One of these runs along each side of a tracked construction toy and carries two track wheels. We need 40,000 a year.

- Datum: the middle of the piece, on its long centre line.
- Two 8 mm screws at 12.5 mm either side of the datum hold it to the chassis.
- An axle at 37.5 mm either side passes an 8 mm shank through. A 10.4 mm shoulder bears on the outer face, and a nut 12 mm across flats on the inner one.
- Worst load: 20 N on one axle, 8 mm outside the outer face.
- It belongs to a building system with 8.3 mm holes, strips 16.5 mm wide, and slots of 4.5 by 8 mm for M4 screws. Free holes and slots are welcome.
- Children handle it, and either face may end up outside.

Both faces must serve alike, so the piece is a plain flat strip, the same from either side. ABS in a two-plate mould needs no slides and gives rounded edges straight from the tool.

It is 2.5 mm thick and 91.5 mm long, with round ends centred on the axle holes. That leaves 4.1 mm of material beside every hole. The 20 N load acts 25 mm from the nearest screw: 500 N mm over a section of 99 mm³ is 5 MPa. It also lies 9.25 mm off the strip's middle plane, and that twist adds 3 × 185/(8.2 × 2.5²) = 11 MPa of shear. ABS bears both.

A fifth hole in the middle and a slot at 25 mm each side are free for other builds. They leave at least 4.2 mm between openings. Edges are rounded to 0.6 mm and hole mouths chamfered 0.3 mm, which helps a child find the hole. A fine ring, 0.12 mm deep, marks the middle and end holes on both faces.

The part in CadQuery (millimetres):

```python
"""Side strip."""

import cadquery as cq

PITCH = 25
HALF = PITCH / 2
WALL = 2.5
WIDTH = 16.5
HOLE = 8.3
SLOT_W, SLOT_L = 4.5, 8  # takes an ISO M4 screw
EDGE = 0.6
MARK_D, MARK_W, MARK_DEEP = 13.5, 1.2, 0.12  # fine ring round the middle and end holes
HOLE_LEAD = 0.3
AXLE_X = 1.5 * PITCH


def ring_mark(z):
    """The cutter for a ring round a hole, in the face at z."""
    r, w = MARK_D / 2, MARK_W / 2
    return (
        cq.Workplane("XZ")
        .polyline([(r - w, z), (r, z - MARK_DEEP), (r + w, z), (r, z + MARK_DEEP)])
        .close()
        .revolve(360, (0, 0, 0), (0, 1, 0))
    )


holes = [-AXLE_X, -HALF, 0, HALF, AXLE_X]
slots = [-PITCH, PITCH]
marks = [-AXLE_X, 0, AXLE_X]

part = (
    cq.Workplane("XY")
    .slot2D(max(holes) - min(holes) + WIDTH, WIDTH)
    .extrude(WALL)
    .faces("|Z")
    .edges()
    .fillet(EDGE)
)

openings = (
    cq.Workplane("XY")
    .pushPoints([(x, 0) for x in holes])
    .circle(HOLE / 2)
    .extrude(WALL)
    .pushPoints([(x, 0) for x in slots])
    .slot2D(SLOT_L, SLOT_W)
    .extrude(WALL)
)
part = part.cut(openings)

# The edges of the holes in the flat faces
mouths = cq.selectors.BoxSelector(
    (-AXLE_X - 1, -HOLE / 2, -1), (AXLE_X + 1, HOLE / 2, WALL + 1)
)
part = part.faces("|Z").edges(mouths).chamfer(HOLE_LEAD)

for z in (0, WALL):
    ring = ring_mark(z)
    for x in marks:
        part = part.cut(ring.translate((x, 0, 0)))

result = part
```
